Design the friction washer that brakes a tape reel. It sits between the turning aluminium hub and a steel disc, 42 mm across, that cannot turn; a spring presses the two together with 39 N. On the hub it runs on the floor of a recess 46 mm wide, which has a 28 mm ball bearing flush in its middle, in a seat whose chamfer opens to 29 mm. The drag should be about 0.2 N m, smooth from standstill up to 126 rpm, dry and without care. There is room for 4 mm of thickness. Thirty are needed a year.

Smooth drag from standstill matters more here than long life under load, so I use dry felt. It doesn't grab when the reel starts.

The bore is 30 mm, which keeps the felt off the bearing and its chamfer. The outside is 42 mm, the same as the disc, and leaves 2 mm all round in the recess. A loose ring could wander by those 2 mm and onto the bearing, so the felt is glued to the disc, edge to edge, and rubs only on the hub. The mean rubbing radius is then 18 mm. For 0.2 N m at 39 N, the felt needs a friction coefficient of 0.2 / (39 x 0.018) = 0.28. That is plausible for felt on aluminium but must be tested; the spring's force can correct it.

The ring's area is 679 mm², so the pressure is only 0.06 MPa. A thickness of 2 mm leaves some felt to wear and fits the room. The ring is laser-cut from sheet, which needs no punch for thirty pieces.

CAD program (CadQuery, mm):

```python
"""Felt washer."""

import cadquery as cq

DRAG_D = 42
FELT_BORE = 30
FELT_T = 2

result = (
    cq.Workplane("XY")
    .circle(DRAG_D / 2)
    .circle(FELT_BORE / 2)
    .extrude(FELT_T)
)
```
